A spring balancer helps to hold up a robot's arm. Its body is a steel can that hangs from a pivot. This part closes the can's upper end and joins it to the pivot's eye. Positions are along the can's axis from the tube's end.

- Can: tube 158.75 mm outside, wall 4.76 mm.
- Eye: a steel plate 112 mm wide and 31.75 mm thick, on the can's axis. It is cut to meet this part. The pivot is 70 mm outside the tube's end, and the eye needs the first 42 mm round it.
- A guide tube of 41.3 mm runs down the can's axis and must be held true from this end.
- Inside, a piston of 146 mm diameter rests 16 mm from the tube's end and travels 127 mm away from it. Air must get in and out.
- Pull between can and eye: 4.9 to 9.3 kN, at every swing of the arm.
- A fitter must be able to hold the piston against 4.9 kN from outside while the unit is changed.

Yearly need: 400.

The pull comes in at the can's rim and leaves through an eye in the middle, so the head is a solid disc, 20 mm thick overall. It is turned from S355, which welds to can, eye and guide tube.

A 149 mm spigot, 12 mm long, enters the can's 149.2 mm bore and centres the head before welding. It ends 4 mm short of the resting piston. Outside it a flange of 158 mm, 8 mm thick, sits on the tube's end, nearly flush with it, and is welded round the joint. The flange's outer face is 62 mm from the pivot, well clear of the eye's bearing. The guide tube stands on the flat inner face. Nothing on that face centres it, so a jig that grips the 149 mm spigot must hold both ends of the tube on the axis while it is welded, before the can goes on.

Two M12 threads go right through on a 110 mm circle. Left open, they let the can breathe. With long screws in them they press on the piston and take the springs' load, about 2.5 kN each, so the rod goes slack for a change. They lie at 45° to the eye plate, so a spanner gets past it.

The model, in FreeCAD:

```python
"""Can head. z = 0 is the pivot and z runs down the can; the tube's end is at z = 70."""

import math
import FreeCAD as App
import Part
from FreeCAD import Vector

BREAK = 0.5
CAN_HEAD = [(158, 62, 70), (149, 70, 82)]  # (diameter, from, to)

(flange, bottom, shoulder), (spigot, _, top) = CAN_HEAD

# Half section with its edges broken
profile = [
    (0, bottom),
    (flange / 2 - BREAK, bottom),
    (flange / 2, bottom + BREAK),
    (flange / 2, shoulder - BREAK),
    (flange / 2 - BREAK, shoulder),
    (spigot / 2, shoulder),
    (spigot / 2, top - BREAK),
    (spigot / 2 - BREAK, top),
    (0, top),
    (0, bottom),
]
section = Part.Face(Part.makePolygon([Vector(r, 0, z) for r, z in profile]))
head = section.revolve(Vector(0, 0, 0), Vector(0, 0, 1), 360)

CAN_VENTS = []  # two screws in them hold the springs while the unit is changed
for angle in (45, 225):
    x = 110 / 2 * math.cos(math.radians(angle))
    y = 110 / 2 * math.sin(math.radians(angle))
    CAN_VENTS.append(Part.makeCylinder(12 / 2, top - bottom + 2, Vector(x, y, bottom - 1)))

result = head.cut(CAN_VENTS)
Part.show(result)
```
